A rotary hammer slides 30 mm on two rods inside a robot's drilling head, pressed forward by springs. This piece grips the hammer and runs on the rods.

Datum: the hammer's axis; "back" is toward the position sensor.

- Hammer neck: 50 diameter, 19 long, below a 60 shoulder. The hammer must come out for repair.
- Rods: 10 diameter, 12 back and 42 to each side. Each has a ball bush 19 × 55, which may stand out on the hammer's side.
- A spring cup 22 across presses on the hammer's side round each bush; a rubber ring 24 across meets the other side.
- The sensor's face is 34.5 back, and reads a flat target 1.5 away and at least 21 wide.
- The case is 110.5 wide inside, and open to 70 in front.
- Spring force 450 N, drill torque 18 N·m, with hammer blows.
- 60 a year.

The springs push this piece forward while the wall pushes the hammer back, away from the seat under its shoulder. So the grip alone carries the load: 450 N along the neck and 18 N·m / 0.025 m = 720 N round it, together 850 N. One M6 screw at about 9 kN gives about 2 × 0.15 × 9 = 2.7 kN of friction.

I mill it from 19.05 mm 6061-T6 plate, light for a moving part, with a 50 mm bore and a 5.6 mm slit toward the open front. The screw crosses the slit 40 mm from the axis, through a clear hole on one side into a thread on the other.

The bushes' seats are 19 across and 16 deep, which leaves a 3 mm floor with an 11 mm hole for the rod. Spring cups and rubber rings bear on flat faces round them. The back is flat, 33 from the axis, as the sensor's target. At 109 wide, the piece clears the case by 0.7 a side.

The model, in CadQuery:

```python
"""Hammer clamp."""

import cadquery as cq

T19 = 19.05
PASS = {3: 3.4, 4: 4.5, 5: 5.5, 6: 6.6, 8: 9, 10: 11, 12: 13.5, 16: 17.5}  # clearance holes
GUIDE_RODS = [(-12, -42), (-12, 42)]
GUIDE_D = 10
HAMMER_NECK_D = 50
SLIDE_BUSH, SLIDE_BUSH_SEAT, CLAMP_BACK_X = (19, 55), 16, -33


def clamp_blank():
    half = [(50, 20, 4), (30, 20, 10), (0, 54.5, 10), (-26, 54.5, 10), (CLAMP_BACK_X, 24, 20)]
    corners = half + [(x, -y, radius) for x, y, radius in half[::-1]]
    blank = cq.Workplane("XY").polyline([(x, y) for x, y, _ in corners]).close().extrude(T19)
    for x, y, radius in corners:
        blank = blank.edges(cq.selectors.NearestToPointSelector((x, y, T19 / 2))).fillet(radius)
    return blank


clamp = (
    clamp_blank()
    .faces(">Z")
    .workplane(origin=(0, 0, 0))
    .pushPoints([(0, 0)])
    .hole(HAMMER_NECK_D)
    .faces(">Z")
    .workplane(origin=(0, 0, 0))
    .pushPoints(GUIDE_RODS)
    .cboreHole(GUIDE_D + 1, SLIDE_BUSH[0], SLIDE_BUSH_SEAT)
    .cut(cq.Workplane("XY").box(55, 5.6, T19, centered=(False, True, False)))
)
clamp = (
    clamp.copyWorkplane(cq.Workplane("XZ", origin=(0, -20, 0)))
    .pushPoints([(40, T19 / 2)])
    .hole(PASS[6], 18)
)
clamp = (
    clamp.copyWorkplane(cq.Workplane("ZX", origin=(0, 20, 0)))
    .pushPoints([(T19 / 2, 40)])
    .hole(6, 18)
)

result = clamp
```
